- Mounts the rotor disc of a capacitive sensor on its arbor and sets the disc's height under the stator.
- Datum: the arbor's shoulder, 2.97 mm across. Above it the arbor is 1.97 mm across and 4.6 mm long. A fixed plate lies 0.2 mm below the datum.
- Rotor: circuit board, 28 mm across, 0.8 mm thick, with a 6.1 mm hole. Its copper faces up and starts 5.7 mm from the axis. That face belongs 1.2 mm above the datum.
- Stator: from 1.5 to 2.3 mm, with a 10 mm hole. It is fitted after the carrier.
- The gap of 0.3 mm must never close. The arbor can rise 0.1 mm toward the stator, against a light spring. Its two bearings have 0.03 mm of play and span 8 mm over their outer ends.
- Main board: at 5.2 mm.
- The arbor already runs in small pivots when the carrier goes on, so it should not be pressed on.
- Motion: up to 300 mm/s / 11.3 mm = 26.5 turns a second, with under 1 N mm of torque.
- 3,000 a year, at 10 to 30 °C.

The rotor's copper face sets the gap, so that face rests on a shoulder and the board's thickness does not matter. The carrier has a 6 mm spigot, 1.2 mm long, below a 9 mm body. The disc is bonded on the spigot, against the body. Turned lengths alone then place the copper 1.2 mm above the arbor's shoulder.

The 9 mm body stays 1.2 mm inside the copper track and passes through the stator's hole with 0.5 mm to spare all round.

The carrier is 4.8 mm high, 0.4 mm below the main board, and uses the arbor's full length. With 0.03 mm of play in the 2 mm bore, the disc's rim could lean 0.03 / 4.6 x 14 = 0.09 mm, under a third of the gap. The arbor's own lean adds 0.03 / 8 x 14 = 0.05 mm. That leaves 0.16 mm while the spring holds the arbor down, and only 0.06 mm if it rises by its full 0.1 mm; errors of length and flatness must stay within that.

An M2 set screw, 3 mm above the lower end, holds it without pressing on the pivots. The 3.5 mm wall buries a 3 mm screw completely. Brass C360 turns accurately and takes the small thread well.

The model, in build123d:

```python
"""Rotor carrier."""

from build123d import *

EDGE = 0.2
PIVOT_D = 2
CARRIER = [(6, 1.2), (9, 3.6)]
CARRIER_SCREW_Z = 3
UP = (Align.CENTER, Align.CENTER, Align.MIN)
CUT = Mode.SUBTRACT


def length(steps):
    return sum(l for _, l in steps)


def flank(steps, start=0, edge=EDGE):
    """The (radius, z) corners of a stepped round piece, its outer edges chamfered."""
    radii, z, points = [0, *(d / 2 for d, _ in steps), 0], start, []
    for before, r, after, (_, l) in zip(radii, radii[1:], radii[2:], steps):
        points += [(r - edge, z), (r, z + edge)] if r - before > edge else [(r, z)]
        z += l
        points += [(r, z - edge), (r - edge, z)] if r - after > edge else [(r, z)]
    return points


def section(points, plane=Plane.XZ):
    with BuildSketch(plane) as sketch:
        with BuildLine():
            Polyline(points, close=True)
        make_face()
    return sketch.sketch


def stepped(steps, start=0, edge=EDGE):
    return section([(0, start), *flank(steps, start, edge), (0, start + length(steps))])


def sleeve(steps, bore, start=0, edge=EDGE):
    with BuildPart() as part:
        revolve(stepped(steps, start, edge), Axis.Z)
        Hole(bore / 2)
    return part.part


with BuildPart() as part:
    add(sleeve(CARRIER, PIVOT_D))
    with Locations(Location((0, 0, CARRIER_SCREW_Z), (0, 90, 0))):
        Cylinder(1, 6, align=UP, mode=CUT)

result = part.part
```
